In an underwater gripper's sealed drive, this part turns a gearmotor's rotation into the pull that shuts the jaws. Take the front face of its thrust bearing (8 × 22 × 11 mm) as datum. The nut has an M8 × 1.25 thread 11 mm long, which lies 5 to 16 mm ahead when the jaws are shut and 20 to 31 mm ahead when they are open. The nut's rod is hollow, 8.5 mm across, and closed 35 mm ahead in the shut position. Behind, the motor's 4 mm shaft, with a flat 1.5 mm from its axis, reaches forward to 18 mm from the datum, and the motor's mount begins at 24 mm. The carrier round them has a 4.5 mm hole in its side for a key, 20.5 mm behind the datum. Pull is 500 N in use and 880 N at worst, toward the front; a lighter push comes when opening. Torque is up to 0.47 N m, and 300 are made a year.

I make screw and coupling in one piece, turned from 303 stainless, which cuts cleanly. It leaves only one joint, at the motor's shaft.

The thread runs from 5 to 32 mm ahead of the bearing, so it fills the nut at both ends of travel. In the shut position its tip stays 3 mm short of the rod's closed end.

The 500 N pulls forward, so a 12 mm hub behind the bearing takes it on the inner ring. The seat is 8.005 mm for a light press. When the drive pushes, a clip in a 6 mm groove ahead of the bearing holds it. That groove is the weakest section: 880 N over 28 mm² is 31 MPa, with 11 MPa of shear from the torque.

The hub ends 23 mm behind the datum, 1 mm before the motor's mount. Its 4 mm bore is 8 mm deep and takes 5 mm of the shaft, with an M3 set screw on the flat.

The model, in CadQuery:

```python
"""Lead screw. z runs backward, and the bearing's front face, the datum, is at z = 76."""

import cadquery as cq

PITCH = {2: 0.4, 2.5: 0.45, 3: 0.5, 4: 0.7, 5: 0.8, 6: 1, 8: 1.25}
LEAD_SCREW_D, LEAD, SCREW_FROM, SCREW_THREAD_L, SCREW_NECK = 8, PITCH[8], 44, 27, 6.3  # M8, self-locking; its thread runs right through the nut
BEARING_Z = 76
BEARING_W = 11
CLIP_GROOVE = 6
CLIP_W = 0.75
COUPLING_D, COUPLING_L, GRUB_Z = 12, 12, 96.5
MOTOR_SHAFT = 4


def groove(d, root, start, width):
    """The four corners of a groove in a half section."""
    return (d, start), (root, start), (root, start + width), (d, start + width)


CIRCLIP_Z = BEARING_Z + BEARING_W
SCREW_END = CIRCLIP_Z + COUPLING_L
COUPLING_BORE_L = 8


def make_lead_screw():
    """Its hub bears on the bearing while the jaws grip, and takes the motor's shaft"""
    thread_end, seat = SCREW_FROM + SCREW_THREAD_L, LEAD_SCREW_D + 0.005
    tip, edge = 0.8, 0.3  # chamfers
    corners = [  # (diameter, z)
        (0, SCREW_FROM),
        (LEAD_SCREW_D - 2 * tip, SCREW_FROM),
        (LEAD_SCREW_D, SCREW_FROM + tip),
        *groove(LEAD_SCREW_D, SCREW_NECK, thread_end, 2 * LEAD),
        *groove(LEAD_SCREW_D, CLIP_GROOVE, BEARING_Z - CLIP_W, CLIP_W)[:3],
        (seat, BEARING_Z),
        (seat, CIRCLIP_Z),
        (COUPLING_D - 2 * edge, CIRCLIP_Z),
        (COUPLING_D, CIRCLIP_Z + edge),
        (COUPLING_D, SCREW_END - edge),
        (COUPLING_D - 2 * edge, SCREW_END),
        (MOTOR_SHAFT, SCREW_END),
        (MOTOR_SHAFT, SCREW_END - COUPLING_BORE_L),
        (0, SCREW_END - COUPLING_BORE_L),
    ]
    screw = (
        cq.Workplane("XZ")
        .polyline([(d / 2, z) for d, z in corners])
        .close()
        .revolve(360, (0, 0, 0), (0, 1, 0))
    )
    grub_hole = cq.Workplane("XZ", origin=(0, 0, GRUB_Z)).circle(3 / 2).extrude(-COUPLING_D / 2)
    return screw.cut(grub_hole)


result = make_lead_screw()
```
